- Keeps two gears apart on a splined shaft in a drilling machine's gear case.
- The shaft's splines are 24.85 mm across their tips.
- The gears' facing ends stand 38 mm apart. Both ends are flat out to at least 35 mm diameter.
- A sliding gear on a parallel shaft, 80 mm away, moves past this gap. It is 124 mm across its tips.
- The gears turn with the shaft, at up to about 1,750 rpm. The spacer only takes the light push of a gear change.
- It runs in oil mist.
- 300 a year.

The sliding gear decides the outside. Its tips come within 80 - 62 = 18 mm of this shaft's axis, so anything thicker than 36 mm would be hit. I take 28.5 mm, which leaves 3.75 mm.

The bore is 25.1 mm, so the ring slips over the spline tips and centres on them without needing splines of its own. What remains is a wall of 1.7 mm, plenty for the small end load. The length is the 38 mm between the gears.

It is turned from C45 bar and left unhardened, as it turns with its neighbours and nothing rubs on it. All four edges have a 0.4 mm chamfer, so that no burr holds a gear off its face.

The part in FreeCAD (millimetres):

```python
"""Range spacer."""

import FreeCAD as App
import Part
from FreeCAD import Vector

ABUTMENT = {"6204": 28.5}  # shoulder diameter for a 6204 ball bearing, taken here as the ring's outside
SHAFT_SPLINE = (21, 25, 5)
RANGE_W, RANGE_THROW = 18, 36

outside = ABUTMENT["6204"]
inside = SHAFT_SPLINE[1] + 0.1
length = (RANGE_W + RANGE_THROW) - (RANGE_W - 2)

ring = Part.makeCylinder(outside / 2, length).cut(Part.makeCylinder(inside / 2, length))
rims = [edge for edge in ring.Edges if isinstance(edge.Curve, Part.Circle)]

result = ring.makeChamfer(0.4, rims)
Part.show(result)
```
